We need the fixed nut in which the mower's blade motor screws up and down. Heights count from the nut's seat on the tub; the datum axis is the blade's.

The motor's aluminium cup is 84 mm across, with a five-start outside thread: 89 mm over the crests, crests 2.4 mm wide, flanks of 30°, lead 50 mm. Only the zone from about 36 to 66 mm has thread in it at every setting. The nut drops into a 97.4 mm well and holds down a seal plate at −9 mm. Four 4.2 mm screws stand on a 116 mm circle. Two detent springs are screwed on at 52 mm with 2.9 mm screws at (±40.5, ±36), and each pushes outward with up to 70 N.

A circuit board stands 73 mm behind the axis. If the mower is set down on its cutting unit, 150 N go through the thread. The owner turns it by hand, so it must run freely.

A full inside thread would need an unscrewing core. Instead, five separate segments carry the cup, one for each start. Each spans 48°, with 24° to the next, so none lies above another. The mould's upper half forms their upper flanks and its core the lower ones, so nothing need unscrew. The upper half forms the bore above each segment too, and a bore that narrowed all the way up would catch on it by up to 0.08 mm a side. So the bore is narrowest at the segments' middle, 89.8 mm across, and widens from there to 90 mm at the top. Between the segments the mould parts at that same height, and the piece comes straight off. The segments sit about 43 mm up, where the cup always has thread. At 150 N each carries 30 N.

Glass-filled nylon is stiff enough for the springs, and a thread turned only by hand wears little. The thread has 0.7 mm of axial play, so dirt and swelling won't jam it.

The flange is 132 mm across, which clears the board by 7 mm. Below it, a sleeve drops into the well and presses on the seal plate. Above it, a tube rises to 52 mm, with four posts for the springs' screws. Each post has a web to the tube and is cored from below.

The part in CadQuery (millimetres):

```python
"""Height drum. z counts from the ground under the mower, so the nut's seat on the tub lies at 118."""

import math
import cadquery as cq

WALL = 3
THIN_COVE = 1.2
CUP_R = 42
LEAD = 50
STARTS = 5
THREAD_H = 2.5
SEAL_PLATE_Z, SEAL_PLATE_T, DRUM_SEAT_Z, DRUM_TOP, DRUM_SCREW_R, NUT_Z, NUT_ANGLE = 107, 2, 118, 170, 58, 161, 48
LEAF_SCREWS = [(40.5, -36), (40.5, 36)]


def tan(degrees):
    return math.tan(math.radians(degrees))


def cone(d, z0, z1, draft, at):
    """A round pin or boss, d across at z0, that narrows toward z1."""
    height = abs(z1 - z0)
    return cq.Workplane(
        obj=cq.Solid.makeCone(d / 2, d / 2 - height * tan(draft), height, cq.Vector(*at, z0), cq.Vector(0, 0, z1 - z0))
    )


def rib(x, y, thick, z0, z1, draft):
    """A wall from the drum out to the post at x, y, of that thickness at its root z0."""
    reach = math.hypot(x, y)
    return (
        cq.Workplane("XY", origin=(0, 0, z0))
        .center(0.93 * reach, 0)
        .rect(0.14 * reach, thick)
        .extrude(z1 - z0, taper=draft)
        .rotate((0, 0, 0), (0, 0, 1), math.degrees(math.atan2(y, x)))
    )


CREST_R = CUP_R + THREAD_H


def helical(section, z, start, angle):
    """A (radius, height) section, swept up the height thread; z is its level at the angle 0."""
    path = cq.Wire.makeHelix(LEAD, LEAD * angle / 360, CUP_R)
    return (
        cq.Workplane("XZ")
        .polyline(section)
        .close()
        .sweep(path, isFrenet=True)
        .rotate((0, 0, 0), (0, 0, 1), start)
        .translate((0, 0, z + LEAD * start / 360))
    )


def ridge(root, tip, width):
    """The section of a ridge with flanks of 30 degrees, of that width at its tip."""
    spread = abs(tip - root) * tan(30)
    return [(root, -width / 2 - spread), (tip, -width / 2), (tip, width / 2), (root, width / 2 + spread)]


DRUM_FOOT = SEAL_PLATE_Z + SEAL_PLATE_T
LEAF_POSTS = [(s * x, s * y) for s in (1, -1) for x, y in LEAF_SCREWS]
DRUM_BORE = [(CREST_R + 0.95, DRUM_FOOT), (CREST_R + 0.4, NUT_Z), (CREST_R + 0.5, DRUM_TOP)]  # narrowest at the segments' middle, where the mould parts

flange = DRUM_SEAT_Z + WALL
drum = (
    cq.Workplane("XZ")
    .polyline([
        DRUM_BORE[0],
        (CUP_R + 6.4, DRUM_FOOT),
        (CUP_R + 6.6, DRUM_SEAT_Z),
        (66, DRUM_SEAT_Z),
        (66, flange),
        (CUP_R + 5.9, flange),
        (CUP_R + 5.2, DRUM_TOP),
        *DRUM_BORE[:0:-1],
    ])
    .close()
    .revolve(360, (0, 0, 0), (0, 1, 0))
)

# coves where the flange meets the wall
drum = (
    drum.edges("%CIRCLE")
    .filter(lambda e: e.radius() < 50 and DRUM_SEAT_Z - 1 < e.Center().z < flange + 1)
    .fillet(THIN_COVE)
)

# nut segments
segment = helical(ridge(CREST_R + 0.8, CUP_R + 0.4, 4.5), NUT_Z, -NUT_ANGLE / 2, NUT_ANGLE)
for k in range(STARTS):
    drum = drum.union(segment.rotate((0, 0, 0), (0, 0, 1), k * 360 / STARTS))

# leaf posts, each with a rib to the wall
for x, y in LEAF_POSTS:
    drum = drum.union(cone(9, DRUM_SEAT_Z, DRUM_TOP, 1.5, (x, y)))
    drum = drum.union(rib(x, y, 2.8, flange, DRUM_TOP, 0.5))

# screw holes from above, hollows from below
for at in LEAF_POSTS:
    drum = drum.cut(cone(2.35, DRUM_TOP, DRUM_TOP - 11, 0.5, at))
    drum = drum.cut(cone(5, DRUM_SEAT_Z, DRUM_TOP - 13, 1.2, at))

# flange screws
drum = drum.cut(
    cq.Workplane("XY", origin=(0, 0, DRUM_SEAT_Z))
    .polarArray(DRUM_SCREW_R, 0, 360, 4)
    .circle(4.5 / 2)
    .extrude(WALL)
)

result = drum
```
